Running at up to 3,000 rpm, this shaft carries an encoder's disc and is gripped onto a 12 mm g6 motor shaft that may pass right through. Lengths count from the encoder's front face: a clamp ring from -9.5 to -2 mm has a 14 mm bore, narrowing to 13.8 mm at -5.3 mm; 17 mm seal lips run at 0.9 and 51.6 mm; bearings of 17 mm bore, with inner rings 21.2 mm across, lie at 8.5 to 15.5 and 18.5 to 25.5 mm; and a hub of 18 mm bore fills 27 to 33 mm. The front inner ring must slide under a spring of about 30 N, 1.8 mm high before the bearings' play is taken up, backed by a DIN 471 17x1 circlip, while the rear ring and hub are bonded. It ends at 52.5 mm, works in the wet, and 20,000 are made a year.

Seal lips and wet surroundings call for stainless steel; 303 also turns freely. The shaft is turned, reamed and slit, then its seats are ground in one holding so that the disc runs true.

Two crossing saw cuts, 0.8 mm wide and 9.2 mm long, leave four fingers that the ring can bend onto the motor shaft. They end 1.2 mm before the front lip, which therefore runs on an unbroken surface. The ring presses on a 3.5 mm land near the tips. Behind it a 13.6 mm neck, with a 0.8 mm wall, does the bending, and the ring's lip catches behind the land.

The front bearing seat is 16.99 mm, to slide. The rear one is 16.98 mm and the hub's 17.98 mm, leaving room for adhesive. A 19.5 mm collar, 1.5 mm wide, stops the rear bearing on one side and the hub on the other. The circlip's groove starts at 5.7 mm, which leaves the spring its 1.8 mm.

The model, in OpenSCAD:

```openscad
// Hollow shaft.

$fn = 96;

FLANGE_L = 14.5;
HOUSING_L = 38;
LENGTH = FLANGE_L + HOUSING_L;
EDGE = 0.3;
SHAFT_D = 17;
BEARING_W = 7;
BOND_PLAY = 0.02;  // the outer rings, the rear inner ring and the disc hub are held by retaining compound
SLIDE_PLAY = 0.01;  // the front inner ring slides on a greased g5 seat, so that the spring keeps the preload
FRONT_BEARING_Z = 8.5;
SPACER_L = 3;
REAR_BEARING_Z = FRONT_BEARING_Z + BEARING_W + SPACER_L;
SHOULDER_Z = REAR_BEARING_Z + BEARING_W;
SHAFT_CLIP_T = 1;
SHAFT_GROOVE_D = 16.2;
SHAFT_GROOVE_W = 1.1;
WAVE_H = 1.8;
WAVE_Z = FRONT_BEARING_Z - WAVE_H;
SHAFT_GROOVE_Z = WAVE_Z - SHAFT_CLIP_T;
BORE = 12;  // H7, for a g6 motor shaft
NOSE_Z = -9.5;
NOSE_D = 14;
NOSE_PLAY = 0.05;
SLIT_W = 0.8;
SLIT_L = 9.2;
// the ring bears on the land, and the neck behind it bends
NOSE_LEAD = 0.5;
NOSE_LAND = 3.5;
NOSE_NECK_D = 13.6;
NECK_Z = NOSE_Z + NOSE_LEAD + NOSE_LAND;
COLLAR_D = 19.5;
COLLAR_W = 1.5;
HUB_SEAT_D = 18;
CLAMP_W = 7.5;
HUB_Z = SHOULDER_Z + COLLAR_W;
HUB_L = 6;
eps = 0.01;

// Half section through the axis, from [diameter, z] corners.
module section(points) {
    polygon([for (p = points) [p[0] / 2, p[1]]]);
}

// Half section of a ring.
module ring_section(outside, bore, height, z) {
    translate([bore / 2, z])
        square([(outside - bore) / 2, height]);
}

// The shaft's outside from nose to rear end.
function shaft_outline() =
    let (
        nose = NOSE_D - NOSE_PLAY,
        step_z = NOSE_Z + CLAMP_W,
        seat = SHAFT_D - SLIDE_PLAY,
        hub = HUB_SEAT_D - BOND_PLAY
    )
    [
        [nose - NOSE_LEAD, NOSE_Z],
        [nose, NOSE_Z + NOSE_LEAD],
        [nose, step_z],
        [NOSE_D + 1, step_z],
        [seat, NOSE_Z + SLIT_L],
        [seat, SHOULDER_Z],
        [COLLAR_D, SHOULDER_Z],
        [COLLAR_D, HUB_Z],
        [hub, HUB_Z],
        [hub, HUB_Z + HUB_L],
        [SHAFT_D, HUB_Z + HUB_L + 1.5],
        [SHAFT_D, LENGTH - EDGE],
        [SHAFT_D - EDGE, LENGTH]
    ];

module turned_shaft() {
    rotate_extrude()
        difference() {
            section(concat(shaft_outline(), [
                [BORE + 0.4, LENGTH],
                [BORE, LENGTH - 0.2],
                [BORE, NOSE_Z + 0.2],
                [BORE + 0.4, NOSE_Z]
            ]));

            // neck of the fingers, bonding seat of the rear bearing, and the circlip's groove
            ring_section(COLLAR_D, NOSE_NECK_D, NOSE_Z + CLAMP_W - NECK_Z, NECK_Z);
            ring_section(COLLAR_D, SHAFT_D - BOND_PLAY, BEARING_W, REAR_BEARING_Z);
            ring_section(COLLAR_D, SHAFT_GROOVE_D, SHAFT_GROOVE_W, SHAFT_GROOVE_Z);
        }
}

module slit() {
    translate([-COLLAR_D / 2, -SLIT_W / 2, NOSE_Z - eps])
        cube([COLLAR_D, SLIT_W, SLIT_L + eps]);
}

difference() {
    turned_shaft();

    // two saw cuts leave four fingers
    for (a = [0, 90])
        rotate([0, 0, a])
            slit();
}
```
